Design the lower plate of a syringe pump's drive. Datum is the lead screw's axis.

A 42.3 mm square motor hangs below: 22 mm pilot, 2 mm high, M3 threads on a 31 mm square. Its screw rises through the plate. Two 6 mm guide rods with M3 threads in their ends stand 16 mm either side of the axis and must be held square. The plate is bolted to a thin upright panel whose face is 22 mm from the axis; the panel has 4.5 mm holes 8.5 mm either side of centre, with bolts from inside.

At the bottom of its stroke the slider rests on the plate's top. A 22 mm nut flange with its screw heads then hangs 5.2 mm below the slider. Side guards, 46 mm apart inside, take M3 screws 7.5 mm toward the panel and 5 mm away from it. Their flanges pass 1 mm above the plate, over the two motor screws farther from the panel. The screw's thrust is 60 N, 90 N at peak. Drips are possible. 150 a year.

The slider sits flat on this plate at the end of its stroke, and the guards' flanges pass 1 mm above two of the motor screws, so everything on top has to be sunk. Motor screws are countersunk, and a well 23 mm wide and 5.8 mm deep takes the nut's flange with 0.6 mm to spare.

That sets the thickness at 8 mm: 2.2 mm remain under the well, enough for the motor's 2 mm pilot in a 22.05 mm bore. It also leaves 2 mm of metal above and below the M4 threads in the panel edge.

The rods stand in seats 2.5 mm deep and 6.02 mm wide, which hold them in place, with screws from below. Pilot and seats are milled, because they line up screw and rods.

The plate is 44 × 46 mm. If the panel bolts took the peak thrust alone, each would see 90 × 22 / (4 × 2) = 250 N, which is modest for M4. It is 6061 aluminium, anodised, with the edge threads tapped in a jig.

The part in build123d (millimetres):

```python
"""Pump base. About the lead screw."""

from build123d import *

UP = (0, 0, 1)
DOWN = (0, 0, -1)
FORE = (1, 0, 0)
HANGS = (Align.CENTER, Align.CENTER, Align.MAX)
SIDES = (-1, 1)


def grid(xs, ys):
    return [(x, y) for x in xs for y in ys]


def square(pitch, x=0):
    return grid((x - pitch / 2, x + pitch / 2), (-pitch / 2, pitch / 2))


def both(value):
    return -value, value


PORT = 6.35  # 1/4-28 UNF flat-bottom fluid port
PITCH = {3: 0.5, 4: 0.7, 5: 0.8, 6: 1, PORT: 0.907}
CORE = {3: 2.5, 4: 3.3, 5: 4.2, 6: 5, PORT: 5.5}
CLEAR = {3: 3.4, 4: 4.5, 5: 5.5, 6: 6.6}
SINK = {3: 6.72, 4: 8.96}  # ISO 10642 heads
base_rear = -350
nema17 = dict(side=42.3, pitch=31, hole=3, thread=4.5, pilot=22, boss=2, shaft=5)
shelf_w = 46
pump_plate_t = 8
drive_reach = 22
drive_x = base_rear - drive_reach
base_bolt_y = 8.5
pump_bolt_thread = 7.5
rod_at = grid((0,), both(16))
rod_d = 6
rod_seat = rod_d + 0.02, 2.5  # width and depth
nut_well = 23, 5.8
guard_screw_xs, guard_thread = (drive_x + 7.5, drive_x - 5), 5


def facing(x, y, z, way=UP, across=None):
    """A place whose z points along way."""
    return Location(Plane((x, y, z), x_dir=across, z_dir=way))


def level(points, z, way=UP, x=0):
    return [facing(x + px, py, z, way) for px, py in points]


def upright(points, x, way):
    return [facing(x, y, z, way) for y, z in points]


def drill(places, d, depth):
    with Locations(*places):
        Cylinder(d / 2, depth, align=HANGS, mode=Mode.SUBTRACT)


def tap(places, m, depth):
    """A blind thread, drilled three pitches deeper."""
    drill(places, m, depth)
    drill(places, CORE[m], depth + 3 * PITCH[m])


def sink(places, top, bottom):
    """A 90 degree countersink or lead-in."""
    with Locations(*places):
        Cone(bottom / 2, top / 2, (top - bottom) / 2, align=HANGS, mode=Mode.SUBTRACT)


def pierce(points, d):
    with Locations(*points):
        Circle(d / 2, mode=Mode.SUBTRACT)


pilot_play = 0.05


def wall_bolts(reach, y):
    return upright(grid(both(y), (pump_plate_t / 2,)), reach, FORE)


def guard_taps(origin, xs):
    return [facing(x - origin, s * shelf_w / 2, pump_plate_t / 2, (0, s, 0)) for s in SIDES for x in xs]


with BuildPart() as plate:
    with BuildSketch():
        RectangleRounded(2 * drive_reach, shelf_w, 1)
        pierce([(0, 0)], nema17["pilot"] + pilot_play)
        pierce(square(nema17["pitch"]) + rod_at, CLEAR[3])
    extrude(amount=pump_plate_t)
    drill([facing(0, 0, pump_plate_t)], *nut_well)
    drill(level(rod_at, pump_plate_t), *rod_seat)
    sink(level(square(nema17["pitch"]), pump_plate_t) + level(rod_at, 0, DOWN), SINK[3], CLEAR[3])
    tap(wall_bolts(drive_reach, base_bolt_y), 4, pump_bolt_thread)
    tap(guard_taps(drive_x, guard_screw_xs), 3, guard_thread)

result = plate.part
```
